A chain drive's reducer hangs under a horizontal pad, and this part carries the pad's outboard edge between a bulkhead and the cart's end plate, 778 mm apart. With the bulkhead's face and the pad's top as datums, the reducer's axis is at 266 mm; there a brake release lever needs two M8 threads 42 mm either side at a height of 111 mm, and its pull wire must pass at 95 mm with room to swing, while hatch ledges overhead limit the height to 189 mm. At the drive's peak the pad puts a tilting couple of 12 kN m into the part at the reducer's axis, and 40 are needed a year.

This is a short beam loaded by a couple. With 12 kN m applied 266 mm from one end, the larger moment is 12 × 512 / 778 = 7.9 kN m. An upright plate 12.7 thick and 161 high has a modulus of 12.7 × 161² / 6 = 54,900 mm³, so it sees 144 MPa before the pad helps as a flange. S235 takes that. A plate 120 high would reach 259 MPa and yield. At 161 it still passes 28 mm under the hatch ledges.

It is laser cut and welded in. The pull wire gets a 40 mm hole near mid-height, where it raises the stress only to about 160 MPa. The two M8 threads go right through the plate, so the lever is bolted on from one side without nuts. Both lower corners are cut off by 20 mm, and at the bulkhead that lets the pad's weld pass.

CAD program (OpenSCAD, mm):

```openscad
// Pad hanger.
// A beam from the bulkhead to the end plate; x = 0 is the reducer's axis, and y is
// the height over the floor, with the pad's top at 589.

$fn = 96;

T13 = 12.7;
T19 = 19.05;
SIDES = [1, -1];  // either side of the reducer's axis
LENGTH = 6000;
EAVES = 8;  // the cart's deck stands out this far over the end plate
END_X = LENGTH / 2 - EAVES;
END_IN = END_X - T13;
AXLE_X = 1825;
AXLE_Z = 300;
BAY_X1 = 2195;
BAY_END = BAY_X1 + T13 / 2;
SNIPE = 20;  // corners cut away over the welds that pass
PITCH = 44.45;
LINKS = 52;
WHEEL_TEETH = 31;
PINION_TEETH = 14;
WHEEL_PR = PITCH / 2 / sin(180 / WHEEL_TEETH);
PINION_PR = PITCH / 2 / sin(180 / PINION_TEETH);

// The runs' lean in degrees, one run's length in pitches, and the centre distance.
function chain_lean(centres) = asin((WHEEL_PR - PINION_PR) / centres);
function chain_run(lean) =
    (LINKS - WHEEL_TEETH * (0.5 + lean / 180) - PINION_TEETH * (0.5 - lean / 180)) / 2;
function chain_centres(centres, steps = 20) =
    steps == 0 ? centres :
    let (lean = chain_lean(centres))
    chain_centres(chain_run(lean) * PITCH / cos(lean), steps - 1);

CENTRES = chain_centres(LINKS * PITCH / 4);
PAD_Z = 570;
SHAFT_DROP = 225;
PAD_TOP = PAD_Z + T19;
REDUCER_Z = PAD_Z - SHAFT_DROP;
CHAIN_SLOPE = asin((REDUCER_Z - AXLE_Z) / CENTRES);
REDUCER_X = AXLE_X + CENTRES * cos(CHAIN_SLOPE);
HANGER_TOP = 750;
RELEASE_Z = 700;
RELEASE_EARS = 42;
RELEASE_D = 8;  // M8, threaded right through
WIRE_PORT = 40;
HANGER_PORT_Z = 684;

module outline() {
    x0 = BAY_END - REDUCER_X;
    x1 = END_IN - REDUCER_X;
    polygon([
        [x0 + SNIPE, PAD_TOP],
        [x1 - SNIPE, PAD_TOP],
        [x1, PAD_TOP + SNIPE],
        [x1, HANGER_TOP],
        [x0, HANGER_TOP],
        [x0, PAD_TOP + SNIPE]
    ]);
}

module pad_hanger() {
    linear_extrude(T13)
        difference() {
            outline();
            translate([0, HANGER_PORT_Z])
                circle(d = WIRE_PORT);
            for (s = SIDES)
                translate([s * RELEASE_EARS, RELEASE_Z])
                    circle(d = RELEASE_D);
        }
}

pad_hanger();
```
